Design the shaft that brings a fan's orbit drive out of its gearbox to a crank, at about 6 rpm. Distances are from the outer face of the gearbox's boss. The boss is glass-filled nylon, bored 10.1 mm for the 17 mm ahead of that face. Inside, a nylon bevel gear is moulded onto the shaft from 29.1 to 17.6 mm ahead. Outside, the crank is a 4 mm strap whose near face lies 14 mm behind. Its hole is 10.1 mm round with flats 7.1 mm apart, and an M4 screw with a 12 mm washer must clamp it. A DIN 6799 clip for an 8 mm groove, 1 mm thick, keeps the shaft in the boss. Torque reaches 1.5 N m, and a push on the fan puts 100 N across the shaft, 22 mm behind the face. 100,000 a year.

One 10 mm diameter serves gear, journal and crank, so the shaft is turned from free-cutting steel bar with the journal finished in one chucking. It is 46.8 mm long. The surface under the gear is knurled, so that the moulded nylon cannot turn on it.

The clip's groove lies 0.2 mm behind the boss and is 1.05 mm wide and 8 mm in diameter. It is the weakest section under the side load: 100 N × 22 mm = 2.2 N m on 50 mm³ gives about 44 MPa, low for this steel.

Two milled flats, 7 mm apart, begin where the crank seats. The full round ahead of them forms the shoulder that the crank is pulled against. The shaft ends 0.3 mm short of the crank's far face, so the washer presses on the crank and not on the shaft. The end is tapped M4.

The part in FreeCAD (millimetres):

```python
"""Output shaft. Z runs backward along it, toward the crank; the boss's outer face is at Z = 73. Knurled under the bevel; grooved for a DIN 6799 clip; tapped M4."""

from math import sqrt
import FreeCAD as App
import Part
from FreeCAD import Vector

PLAY = 0.2
RIB_H = 7
REAR_Z = -48
REAR_PLATE_T = 2.5
MOTOR_L = 62
MOTOR_Z = REAR_Z - RIB_H / 2 - REAR_PLATE_T
MOTOR_BACK = MOTOR_Z - MOTOR_L
WORM_M = 0.6
WORM_PITCH_D = 6.9
WHEEL_TEETH = 50
SPUR_M = 0.7
PINION_TEETH = 12
SPUR_TEETH = 54
MITRE_TOE = 9
WHEEL_R = WORM_M * WHEEL_TEETH / 2
WHEEL_X = 21
WHEEL_Y = WORM_PITCH_D / 2 + WHEEL_R
APEX_X = WHEEL_X + sqrt((SPUR_M * (PINION_TEETH + SPUR_TEETH) / 2) ** 2 - WHEEL_Y**2)
OUT_D = 10
OUT_BOSS_X = 73
OUT_FLATS = 7
CLIP_GROOVE_D = 8
GIMBAL_Z = -94
CRANK_REACH = 109
STRAP_T = 4
CRANK_X = CRANK_REACH + MOTOR_BACK - GIMBAL_Z
OUT_START, OUT_END, GROOVE_X, GROOVE_W = APEX_X + MITRE_TOE, CRANK_X + STRAP_T - 0.3, OUT_BOSS_X + PLAY, 1.05

shaft = Part.makeCylinder(OUT_D / 2, OUT_END - OUT_START, Vector(0, 0, OUT_START))
groove = Part.makeCylinder(OUT_D, GROOVE_W, Vector(0, 0, GROOVE_X)).cut(
    Part.makeCylinder(CLIP_GROOVE_D / 2, GROOVE_W, Vector(0, 0, GROOVE_X))
)
flats = [
    Part.makeBox(3 * OUT_D, OUT_D, STRAP_T, Vector(-1.5 * OUT_D, y, CRANK_X))
    for y in (OUT_FLATS / 2, -OUT_FLATS / 2 - OUT_D)
]
hole = Part.makeCylinder(3.3 / 2, 11, Vector(0, 0, OUT_END - 11))
counterbore = Part.makeCylinder(4 / 2, 9, Vector(0, 0, OUT_END - 9))

result = shaft
for tool in [groove, *flats, hole, counterbore]:
    result = result.cut(tool)

Part.show(result)
```
